In a gripper whose three jaws must move together, this part joins a central rotor to one jaw's slide. One pivot circles the hub at 95 mm; the other runs straight along the arm between 286 and 161 mm from the hub axis while the rotor turns through 79°. Both pivots are 10 mm shoulder screws with 10 mm between head and seat; on each turns a flanged bush, 12 mm outside, with a 6 mm body and a 1 mm flange, next to a 0.5 mm washer, and 1.25 mm of float must remain each way. A blocked jaw loads it with 1.7 kN in compression or 1.4 kN in tension; 36 are used a year, in a closed arm without lubrication.

The two end positions fix the length. With 200 mm between pivots, the rotor's 95 mm crank stands 21° off the arm at the outer end, so it never reaches dead centre, which would come at 295 mm.

The thickness follows from the stack on the shoulder: 10 mm less the flange, the washer and twice 1.25 mm of float leaves 6 mm, which is also the length of the bush's body.

A plain bar with round ends, 22 mm wide, is enough. Beside each bore 2 × 5 × 6 = 60 mm² remain, so 1.7 kN gives 28 MPa, and buckling would take about 20 kN. I cut it by laser from S355, with 11 mm holes. In one set-up both are then milled true to 11.8 mm and reamed to 12 mm H7, because their distance decides whether the three jaws agree; a reamer alone would follow the laser's holes. Zinc plating protects it.

The part in build123d (millimetres):

```python
"""Link."""

from build123d import *

LEAD = 0.5  # lead-in chamfer of the bores, on the side where the bushes enter
LINK_L = 200
LINK_W = 22
LINK_T = 6
LINK_BORE = 12
SINK = (Align.CENTER, Align.CENTER, Align.MAX)
UP = (0, 0, 1)
DOWN = (0, 0, -1)
REAR = (0, 1, 0)
RIGHT = (1, 0, 0)
LEFT = (-1, 0, 0)


def at(x, y, z, way=UP, across=None):
    """A place whose z points that way. Its x points across: if left out, to the right, or to the rear where z points sideways."""
    return Plane((x, y, z), x_dir=across or (REAR if way in (RIGHT, LEFT) else RIGHT), z_dir=way).location


def hole(d, depth, lead=0):
    Cylinder(d / 2, depth, align=SINK, mode=Mode.SUBTRACT)
    if lead:
        Cone(d / 2, d / 2 + lead, lead, align=SINK, mode=Mode.SUBTRACT)


with BuildPart() as link:
    with BuildSketch():
        with Locations((LINK_L / 2, 0)):
            SlotCenterToCenter(LINK_L, LINK_W)
    extrude(amount=LINK_T)
    with Locations(at(0, 0, 0, DOWN), at(LINK_L, 0, 0, DOWN)):
        hole(LINK_BORE, LINK_T, LEAD)  # H7

result = link.part
```
